We need a ring to seal a bushing flange against the outside of a transformer tank, 100,000 a year. It keeps in hot transformer oil at up to 1 bar.

The flange has a ring-shaped seat, 87 mm outside and 72 mm inside, 3.6 mm deep from the rim that lands on the wall. The seat's inner land stops 0.3 mm short of the wall. The wall is flat painted steel with a concentric hole of up to 65 mm. The clamp can spare about 5 kN to close the seal; after that the rim carries the load.

The ring goes on over a 63.8 mm pilot and must stay in its seat while the bushing is carried, seat downward, to the tank. Leave room for the rubber to swell.

Nitrile rubber stands transformer oil. With flat faces on both sides, a square-edged ring is enough, so I cut rings one after another from cured tube.

The bore is 71 mm: it passes the pilot freely, then stretches by 1 mm over the 72 mm land and holds itself in place. A thickness of 4.8 mm in a 3.6 mm seat gives 25 percent squeeze when the rim lands. If the ring comes out 0.25 mm thin or thick, the squeeze is still 21 to 29 percent.

The outside is 80.5 mm, which makes the section nearly square, 4.75 by 4.8 mm, so it sits steadily. Squeezed, the ring spreads to about 84 mm and fills just over 80 percent of the seat. The rest is room for swelling. The closing force of about 5 kN is an estimate, to be tested with the chosen hardness.

The model, in build123d:

```python
"""Gasket."""

from build123d import *

GASKET_D, GASKET_BORE, GASKET_T = 80.5, 71, 4.8

with BuildPart() as gasket:
    with BuildSketch():
        Circle(GASKET_D / 2)
        Circle(GASKET_BORE / 2, mode=Mode.SUBTRACT)
    extrude(amount=GASKET_T)

result = gasket.part
```
